A trip rod hangs inside a motor's hollow piston. The washer at its lower end is what the piston catches at each end of its stroke, at up to 0.25 m/s.
- Rod: 5/16-18 thread (7.94 mm) below a 12.65 mm shoulder. The nut underneath measures 14.7 mm over its corners.
- Cavity in the piston: 35 mm across.
- Above: a flat ring with a 23 mm hole pulls the washer down.
- Below: a shoulder with a 26 mm hole lifts it. In that hole stands a buffer spring, 25.4 mm outside and 17.4 mm inside, which touches first.
- Load: 200 N either way, once a second.
- The pressure around it jumps between return and 103 bar while it lies on either seat, and it must come free at once.
- 600 a year.

Sticking is the danger here. A plain disc lying tight on the upper ring could be held by the oil over a 23 mm circle: 415 mm² × 10.3 = 4.3 kN, against 200 N of working load. So I drill four 3 mm vents through the washer, on an 18 mm circle.

There is little room for them. They start 7.5 mm from the axis, just outside the nut's corners at 7.3 mm, and end at 10.5 mm, inside the ring's hole. Underneath, the buffer spring covers part of each vent, but 1.2 mm stays open inside its coil.

At 30 mm across, the washer overlaps the upper ring by 3.5 mm and the lower shoulder by 2 mm, and clears the cavity by 2.5 mm all round. It is 5 mm thick, with an 8.2 mm hole. Because it is struck twice a second or so, I turn it from C45 and harden it to 45 HRC, then tumble off the burrs.

The part in OpenSCAD (millimetres):

```openscad
// Stop washer.

$fn = 96;

stop_d = 30;
stop_h = 5;
stop_hole = 8.2;
// keep the stop washer from sealing on the upper ring or the piston's shoulder
stop_vents = 4;
stop_vent_d = 3;
stop_vent_circle = 18;

module washer() {
    difference() {
        circle(d = stop_d);
        circle(d = stop_hole);
    }
}

module vents() {
    for (i = [0 : stop_vents - 1])
        rotate(i * 360 / stop_vents)
            translate([stop_vent_circle / 2, 0])
                circle(d = stop_vent_d);
}

linear_extrude(height = stop_h)
    difference() {
        washer();
        vents();
    }
```
